The end cover of an overhead carrier is a band of 3 mm steel sheet, 250 mm high, folded into a shallow tray shape in plan. From the seam at each side it runs 30 mm straight, then 170 mm across and 170 mm forward at 45°, to a front 900 mm long; it is 1,240 mm wide outside, with inside bend radii of 3 mm. This part stiffens one open edge of that band, top or bottom. At the seams it continues the side covers' edges, which are turned in to 25 mm from the outer face. It takes only knocks and handling, and 80 are needed a year.

A lip folded from the band itself would have to turn four corners and would need notching at each. A separate flat strip avoids that: laser-cut from 3 mm S235, the same thickness as the band, and welded inside its edge.

The outer edge follows the band's inner face. Its four corners are rounded to 4 mm, so they clear the 3 mm inside bends and the strip seats against the straight faces. The inner edge runs 25 mm from the band's outside, which leaves a strip 22 mm wide and lines up with the side covers' lips at the seams.

Because the strip is cut in one piece to the right angles, it also holds the folded band to shape during welding. Top and bottom edges use the same part.

The part in CadQuery (millimetres):

```python
"""Skirt rim."""

import math
import cadquery as cq

SKIRT_HALF = 620
SKIRT_CORNER = 170
SKIRT_T, SKIRT_RIM, SKIRT_RETURN = 3, 25, 30


def skirt_end_path(inset=0):
    """The corners of a skirt end, so far inside its skin, from the seams at y = 0."""
    shift, depth = inset * math.tan(math.radians(22.5)), SKIRT_CORNER + SKIRT_RETURN
    side = [(SKIRT_HALF - inset, 0), (SKIRT_HALF - inset, SKIRT_RETURN - shift), (SKIRT_HALF - SKIRT_CORNER - shift, depth - inset)]
    return side + [(-x, y) for x, y in side[::-1]]


opening = cq.Workplane("XY").polyline(skirt_end_path(SKIRT_RIM)).close().extrude(SKIRT_T)

result = (
    cq.Workplane("XY")
    .polyline(skirt_end_path(SKIRT_T))
    .close()
    .extrude(SKIRT_T)
    .edges("|Z and (not <Y)")
    .fillet(SKIRT_T + 1)
    .cut(opening)
)
```
